A pan-tilt camera of about 2 kg hangs by this piece, which also closes the top of its housing. From the pan axis, the mount above is a flat plate with four 4.5 mm holes, 40 mm to each side and 45 mm to front and back; its screws come from above. The camera's chassis hangs on four M3 threaded spacers, 58 mm to each side and 45 mm to front and back. The housing's rim is 142 x 160 mm with 10 mm corners, and a gear wheel 78 mm across turns 7 mm below the mounting face. Make 400 a year, for daily wiping.

The whole camera hangs here, so the lid is metal: a flat plate of 3 mm aluminium, laser-cut to the housing's outline.

Its top must lie flat on the mount. The M3 screws to the spacers are therefore countersunk; their heads are 1.9 mm deep, which 3 mm takes.

The mount's screws are M4 and enter from above, and nobody can hold a nut inside the housing. A thread cut in 3 mm of aluminium would be shorter than the screw is thick, so four clinch nuts are pressed in from below, where the camera's weight pulls them against the plate. They reach 5 mm below the mounting face but stand 60 mm from the axis, well outside the gear wheel's 39 mm radius.

The model, in CadQuery:

```python
"""Camera lid."""

import cadquery as cq

CAMERA_W = 142
CAMERA_D = 160
CAMERA_R = 10
LID_T = 3
CLEARANCE = {2.5: 2.9, 3: 3.4, 4: 4.5, 5: 5.5, 6: 6.6, 8: 9, 10: 11}
SUNK_HEAD = 2.24  # ISO 10642, times the thread
CLINCH = {3: (4.2, 6.3, 1.5), 4: (5.4, 7.9, 2), 5: (6.4, 8.7, 2)}  # self-clinching nuts: hole, body, height
SIDES = (-1, 1)


def square(x, y):
    return [(i * x, j * y) for i in SIDES for j in SIDES]


CAMERA_SCREWS = square(40, 45)
LID_POSTS = square(58, 45)


def make_camera_lid():
    return (
        cq.Workplane("XY")
        .rect(CAMERA_W, CAMERA_D)
        .extrude(-LID_T)
        .edges("|Z")
        .fillet(CAMERA_R)
        .faces(">Z")
        .workplane(origin=(0, 0, 0))
        .pushPoints(CAMERA_SCREWS)
        .hole(CLINCH[4][0])
        .faces(">Z")
        .workplane(origin=(0, 0, 0))
        .pushPoints(LID_POSTS)
        .cskHole(CLEARANCE[3], round(SUNK_HEAD * 3 + 0.1, 1), 90)
    )


result = make_camera_lid()
```
